Two of these strips close the front and rear of a lid that hangs over a buffer tray. Users also grip them to lift it, with up to 20 N between the two.

Each fits under a 6 mm plastic top plate, flush with its edge, and between two side strips whose inner faces are 261 mm apart. The tray's wall stands 9.5 mm in from the top plate's edge, and the lid can shift 2.5 mm towards it; the strip must not touch the wall then. Gas from the tray escapes down this gap.

Heights above the bench: the wall's top is at 33.5 mm. The top plate's underside is at 33.5 mm with the tray empty and at 47.5 mm on the thickest stack. Overlap the wall by at least 10 mm at all times, and stay at least 3 mm off the bench. Splashes are buffer with 20% methanol. Make 600 a year.

Height follows from the two ends of the lid's travel. On the thickest stack the strip must reach 14 mm down to the wall's top and 10 mm past it, so 24 mm at least. With the tray empty it can be 30.5 mm at most. At 29 mm it overlaps the wall by 15 mm and clears the bench by 4.5 mm.

Thickness is 6 mm, the same acrylic sheet as the top plate. It leaves 3.5 mm to the wall, and 1 mm when the lid shifts. An 8 mm strip would strike the wall.

The strip is a plain rectangle, 261 × 29 mm, routed from sheet and butt-cemented on its upper edge and both ends. The upper seam alone has 261 × 6 = 1566 mm², so a 10 N lift loads it with under 0.01 MPa.

The model, in build123d:

```python
"""Short skirt. Lies flat, centred on the origin: its height runs along Y, its thickness along Z."""

from build123d import *

THIN = 6
LID = 273
LID_H = 35
SKIRT_H = LID_H - THIN

with BuildPart() as strip:
    Box(LID - 2 * THIN, SKIRT_H, THIN)

result = strip.part
```
